Grippers bolt to the end of an 80 kg handling arm through this flange, of which 40 are needed a year. Its front must be ISO 9409-1-100-6-M8: a 63 mm pilot, six M8 on a 100 circle from 0°, and an 8 mm pin at 90°; tool screws reach 8 mm deep. Behind it turns a reducer output of 94 mm with twelve M6 threads on a 78 circle, from 15° on, and a 6 mm pin at radius 39, 90°. The output's middle is open and full of grease, with an O-ring of 40 mm bore round it. Peak torque is 600 N m.

Both bolt circles have to fit in one disc, and the disc must also close the grease room. I turn it from C45, 125 mm across and 14.5 thick, and leave the middle blind.

The reducer's output sits 2.5 mm deep in the back, and the 63 mm pilot is 6 mm deep in front, so 6 mm of steel remains between them. The M6 heads sink 7 mm into counterbores between the pilot and the M8 threads, and end 1 mm below the tool's face. Their grip is 12 × 9.5 kN × 0.15 × 39 mm = 670 N m, above the peak.

Tool screws end 4 mm short of the reducer. The 6 mm pin's hole is reamed through, and the 8 mm pin's is blind. A notch in the rim takes the zeroing gauge.

The model, in build123d:

```python
"""H tool flange."""

from collections import namedtuple
from dataclasses import dataclass
from math import acos, cos, radians, sin, tan
from build123d import *

STOCK = 2.5
LEAD_IN = 0.5
REGISTER = 2.5  # how deep a reducer's output sits in the next link
PITCH = {3: 0.5, 4: 0.7, 5: 0.8, 6: 1, 8: 1.25, 10: 1.5, 12: 1.75, 16: 2, 20: 2.5, 24: 3}
TAP_DRILL = {3: 2.5, 4: 3.3, 5: 4.2, 6: 5, 8: 6.8, 10: 8.5, 12: 10.2, 16: 14, 20: 17.5, 24: 21}
CLEARANCE = {3: 3.4, 4: 4.5, 5: 5.5, 6: 6.6, 8: 9, 10: 11, 12: 13.5, 16: 18, 20: 22}
COUNTERBORE = {3: 6.5, 4: 8, 5: 10, 6: 11, 8: 15, 10: 18, 12: 20, 16: 27, 20: 36}
CLINCH_HOLE = 5.4
Key = namedtuple("Key", "name w length deep ends")  # square in section; deep: its seat
DOWELS = {4: 10, 6: 20, 8: 16, 12: 30}  # length by diameter; half of it is pressed in
AXES = {"+x": (1, 0, 0), "-x": (-1, 0, 0), "+y": (0, 1, 0), "-y": (0, -1, 0), "+z": (0, 0, 1), "-z": (0, 0, -1)}
HERE, FLIP = Location(), Rot(180, 0, 0)


def up(z):
    return Pos(0, 0, z)


def polar(r, angle):
    return r * cos(radians(angle)), r * sin(radians(angle))


def ring(circle, angles):
    """Points on a bolt circle: at these angles, or so many evenly, straddling x."""
    if isinstance(angles, int):
        angles = [360 * (k + 0.5) / angles for k in range(angles)]
    return [polar(circle / 2, a) for a in angles]


def outline(corners):
    """A face through corners (x, y), or (x, y, radius) where they are rounded."""
    points, runs = [Vector(*c[:2]) for c in corners], []
    for k, (c, p) in enumerate(zip(corners, points)):
        a, b = (points[k - 1] - p).normalized(), (points[(k + 1) % len(points)] - p).normalized()
        if len(c) > 2 and c[2]:
            half = acos(a.dot(b)) / 2
            runs.append((p + a * (c[2] / tan(half)), p + (a + b).normalized() * (c[2] / sin(half) - c[2]), p + b * (c[2] / tan(half))))
        else:
            runs.append((p,))
    return joined(runs)


def joined(runs):
    """The face inside corner points and three-point arcs, with straights between them."""
    edges = []
    for k, run in enumerate(runs):
        if (runs[k - 1][-1] - run[0]).length > 1e-5:
            edges.append(Edge.make_line(runs[k - 1][-1], run[0]))
        if len(run) == 3:
            edges.append(Edge.make_three_point_arc(*run))
    face = Face(Wire(edges))
    return face if face.normal_at().Z > 0 else -face


def rect(x0, x1, y0, y1, r=0):
    return outline([(x0, y0, r), (x1, y0, r), (x1, y1, r), (x0, y1, r)])


def turn(profile, at=HERE, mode=Mode.ADD):
    """Revolves a profile of (radius, z) or (radius, z, fillet) about z of a frame."""
    add(at * Rot(0, 0, 83) * revolve(Plane.XZ * outline(profile), Axis.Z, mode=Mode.PRIVATE), mode=mode)


@dataclass
class Cut:
    """A machined feature. z of its frame points to the tool; z = 0 is the finished face, or the mouth of a bore or hole."""
    kind: str
    at: Location
    d: float = 0
    depth: float = 0
    cored: float = 0  # the diameter that is open already
    points: tuple = ((0, 0),)
    sketch: Face = None
    through: bool = False
    key: Key = None


def seat(at, d, depth, cored=0):
    """A finished bore with a lead-in."""
    return Cut("seat", at, d, depth, cored)


def pocket(at, sketch, depth):
    return Cut("pocket", at, depth=depth, sketch=sketch)


def zero_notch(at, r, toward, deep=8):
    """In the rim of a joint's face. At the axis's zero a 6 mm gauge plate drops into the notches of both links, and the encoder is set by it."""
    return pocket(Location(Plane(at.position, x_dir=toward, z_dir=way(at))) * up(STOCK), rect(r - 4, r + 16, -3, 3, 2.6), deep + STOCK)


def drilled(at, points, d, depth):
    return Cut("drill", at, d, depth, points=points, through=True)


def reamed(at, points, d, depth, through=False):
    return Cut("ream", at, d, depth, points=points, through=through)


def dowel_seat(at, points, d):
    return reamed(at, points, d, DOWELS[d] / 2)


def tapped(at, points, size, depth, through=False):
    return Cut("tap", at, size, depth, points=points, through=through)


def pilot_hole(cut):
    """Diameter and full depth of the drill that goes before a tap or reamer."""
    return (TAP_DRILL[cut.d], cut.depth + 2 * PITCH[cut.d]) if cut.kind == "tap" else (cut.d - 0.2, cut.depth + 1)


def removed(cut):
    """What one feature takes away, in its own frame."""
    r, h = cut.d / 2, cut.depth
    if cut.sketch:
        return Solid.extrude(cut.sketch, (0, 0, h if cut.kind == "flat" else -h))
    if cut.kind == "face":
        profile = [(0, 0), (r, 0), (r, h), (0, h)]
    elif cut.kind == "spigot":
        inner = cut.cored / 2
        profile = [(inner, 0), (r, 0), (r, h + 1), (inner - LEAD_IN - 1, h + 1), (inner, h - LEAD_IN)]
    elif cut.kind == "seat":
        profile = [(0, -h), (r, -h), (r, -LEAD_IN), (r + LEAD_IN, 0), (0, 0)]
    elif cut.kind in ("tap", "ream") and not cut.through:
        d, deep = pilot_hole(cut)
        profile = [(0, -deep - d / 2 * tan(radians(20))), (d / 2, -deep), (d / 2, -h), (r, -h), (r, 0), (0, 0)]
    else:
        profile = [(0, -h), (r, -h), (r, 0), (0, 0)]
    return Solid.revolve(Plane.XZ * outline(profile), 360, Axis.Z)


def machine(*cuts):
    """Takes these features out of the part in hand."""
    holes = [cut for cut in cuts if cut.kind in ("drill", "tap", "ream")]
    for batch in (*([cut] for cut in cuts if cut.kind not in ("drill", "tap", "ream")), holes):
        if batch:
            add([cut.at * Pos(x, y) * tool for cut, tool in zip(batch, map(removed, batch)) for x, y in cut.points], mode=Mode.SUBTRACT)


@dataclass
class Bolts:
    """A pattern of screws. Its frame lies on the joint, z toward the heads, which bear a grip above it."""
    at: Location
    points: list
    size: int
    length: int
    grip: float
    button: bool = False
    lock: str = "thread lock"  # it cracks ABS and PC: screws that bear on these have a nylon patch

    def holes(self, sink=0):
        """In the clamped piece: clearance holes, under counterbores or spot faces so deep."""
        heads = [Cut("counterbore", self.at * up(self.grip + sink), COUNTERBORE[self.size], sink, points=self.points)] if sink else []
        return [*heads, drilled(self.at * up(self.grip), self.points, CLEARANCE[self.size], self.grip)]

    def holes_from_joint(self):
        return [drilled(self.at * FLIP, [(x, -y) for x, y in self.points], CLEARANCE[self.size], self.grip)]

    def nut_holes(self, sheet):
        """In a sheet too thin to tap: holes for self-clinching nuts."""
        return [drilled(self.at, self.points, CLINCH_HOLE, sheet)]

    def threads(self, wall=0):
        """In the other piece: blind, or through a wall so thick."""
        return [tapped(self.at, self.points, self.size, wall or self.length - self.grip + 2 * PITCH[self.size], bool(wall))]


def way(frame, x=0, y=0, z=1):
    return [round(v, 7) for v in (frame * Pos(x, y, z)).position - frame.position]


Reducer = namedtuple("Reducer", "name kind ratio torque outer pilot pilot_length flange height carrier bore case_ring case_screw out_ring out_screw grams")
RH6 = Reducer("H6 reducer", "cycloidal", 45, 245, 138, 106, 14, 10, 28, 94, 20, ring(124, 8), (6, 20), ring(78, 12), (6, 16, 5), 3400)
RW5 = Reducer("W5 reducer", "hollow strain wave", 50, 26, 80, 62, 4, 8, 18, 54, 20, ring(71, 8), (3, 14), ring(42, 6), (4, 25, 17.5), 600)
RW6 = Reducer("W6 reducer", "hollow strain wave", 30, 15, 80, 60, 10, 10, 30, 54, 30, ring(71, 8), (3, 16), ring(38, 8), (3, 14, 8), 750)
OUT_DOWELS = {RH6.name: ([polar(39, 90)], 6), RW6.name: ([polar(21, 0)], 4)}  # they clock the tool flanges: place, diameter


def out_bolts(r, at=HERE):
    return Bolts(at * up(r.height) * (FLIP if r is RW5 else HERE), r.out_ring, *r.out_screw)


def register(r, at, cored=0):
    """The recess in the next link that a reducer's output sits in."""
    return seat(at * up(r.height - REGISTER) * FLIP, r.carrier, REGISTER, cored)


def stepped(*steps):
    """A shaft's profile from (diameter, from, to), with a lead-in at both ends."""
    points = [p for d, z0, z1 in steps for p in ((d / 2, z0), (d / 2, z1))]
    (r0, z0), (r1, z1) = points[0], points[-1]
    return [(0, z0), (r0 - LEAD_IN, z0), (r0, z0 + LEAD_IN), *points[1:-1], (r1, z1 - LEAD_IN), (r1 - LEAD_IN, z1), (0, z1)]


H_FLANGE_PROFILE, H6_OUT = stepped((125, -12 - REGISTER, 0)), up(-12 - RH6.height)  # blind: it closes the grease room of J6
H_TOOL_BOLTS, H_TOOL_DOWEL = Bolts(HERE, ring(100, range(0, 360, 60)), 8, 16, 8), [polar(50, 90)]
H_FLANGE_CUTS = [register(RH6, H6_OUT), zero_notch(up(-12 - REGISTER) * FLIP, 62, AXES["-y"], 5), seat(HERE, 63, 6), *out_bolts(RH6, H6_OUT).holes(7), reamed(HERE, *OUT_DOWELS[RH6.name], 12, True),
                 *H_TOOL_BOLTS.threads(12 + REGISTER), dowel_seat(HERE, H_TOOL_DOWEL, 8)]

with BuildPart() as flange:
    turn(H_FLANGE_PROFILE)
    machine(*H_FLANGE_CUTS)

result = flange.part
```
